A robot's tow arm swings 75 degrees each way about an upright 20 mm pin, and this part is the arm's bearing body on that pin. Heights are from the upper face of the lower bush's flange.

The upper bush's flange is at 95 mm. The arm is welded mild steel; its two 5 mm plates cross the pin at 47.5 to 52.5 mm and at 82.5 to 87.5 mm, and their holes will be cut to suit. The pin must turn with the arm, as a magnet in its end gives the trailer's angle. Below the lower plate a torsion spring of six coils in 4.5 mm wire surrounds the part, with an inner diameter of 49.3 mm. The worst tow load is 1.5 kN, level, at a height of 17.5 mm. It works outdoors, 60 a year.

The hub is a thick tube of S235, turned, because it has to weld to both plates of the arm. It is 94.5 mm long, which leaves 0.5 mm of play between the bush flanges.

The spring limits the outside. Over a 75 degree swing, six coils of about 54 mm can close by 54 × 0.21 / 6, or 2 mm. At 45 mm the hub still has about 1 mm all round then.

The load acts below both plates, so they work as a couple: 1,500 × 32.5 / 35 = 1.4 kN at the upper one and 2.9 kN at the lower. A weld round 45 mm is 141 mm long, so that is little.

The bore is 20 mm and is reamed after welding, since the heat would pull it out of round. A 6 mm cross hole at 67.5 mm, halfway between the plates and clear of both welds, takes a spring pin that makes the upright pin turn with the arm.

The part in CadQuery (millimetres):

```python
"""Arm hub."""

import cadquery as cq

LEAD_IN = 0.8
PIN_D = 20
BUSH_FLANGE = 1.5
BRACKET_T = 6
BRACKET_Z = (105, 215)
ARM_HUB_D = 45
ARM_HUB_Z = (BRACKET_Z[0] + BRACKET_T + BUSH_FLANGE, BRACKET_Z[1] - BRACKET_T - BUSH_FLANGE - 0.5)
CROSS_PIN_D, CROSS_PIN_Z = 6, 180

ARM_HUB_LENGTH = ARM_HUB_Z[1] - ARM_HUB_Z[0]

hub = (
    cq.Workplane("XY")
    .circle(ARM_HUB_D / 2)
    .circle(PIN_D / 2)
    .extrude(ARM_HUB_LENGTH)
    .faces("|Z")
    .edges()
    .chamfer(LEAD_IN)
)

cross_pin = (
    cq.Workplane("YZ", origin=(0, 0, CROSS_PIN_Z - ARM_HUB_Z[0]))
    .circle(CROSS_PIN_D / 2)
    .extrude(ARM_HUB_D, both=True)
)

result = hub.cut(cross_pin)
```
